A long sheet-metal hopper is open underneath. Its two side walls end in narrow flanges that could spread or be knocked together halfway along. One tie has to hold them at their distance.

Measured from the hopper's mid-plane and the underside of the flanges (z = 0):
- The flanges are 2 mm stainless steel, turned inward, from x = 222 to 250 on each side, and run on unbroken lengthwise.
- A conveyor belt returns just above. Its cleats, out to x = ±140, pass 11 mm over z = 0 when the belt is taut, and a slack belt may brush the tie.
- Below z = 0 the space is free.
- Load: 250 N across the hopper, outward from the sand or inward from a knock.
- Wet sand drips on it, and the air carries ammonia.

Sixty are needed a year.

The belt leaves only 9 mm above the 2 mm flanges, so the tie goes underneath them, and its stiffening has to point down. That gives an inverted channel: a flat web 70 mm wide with a 16 mm lip along each long edge. A slack belt then meets a smooth face and a rounded bend, not an edge.

Laser-cut and folded 304, 2 mm like the flanges, suits welding to them and needs no coating that the sand would wear off. The tie is 492 mm long. It laps each flange by 24 mm and stops 4 mm short of the wall's outer face, where the flange's bend begins.

Strength isn't the question: 250 N over about 191 mm² is little more than 1 MPa. A flat strip, taken as hinged at the flanges 444 mm apart, would buckle at about 470 N, less than twice the inward knock. The lips are there to give far more reserve than that.

The model, in CadQuery:

```python
"""Bottom tie."""

import cadquery as cq

WALL_T = 2
HALF = 250
INNER = HALF - WALL_T
TIE_W = 70
TIE_LIP = 16
BEND_R = WALL_T

length = 2 * (INNER - WALL_T)

inside = (
    cq.Workplane("XY", origin=(0, WALL_T, -TIE_LIP))
    .box(length, TIE_W - 2 * WALL_T, TIE_LIP - WALL_T, centered=(True, False, False))
    .edges("|X and >Z")
    .fillet(BEND_R)
)

tie = (
    cq.Workplane("XY", origin=(0, 0, -TIE_LIP))
    .box(length, TIE_W, TIE_LIP, centered=(True, False, False))
    .edges("|X and >Z")
    .fillet(BEND_R + WALL_T)
    .cut(inside)
)

result = tie
```
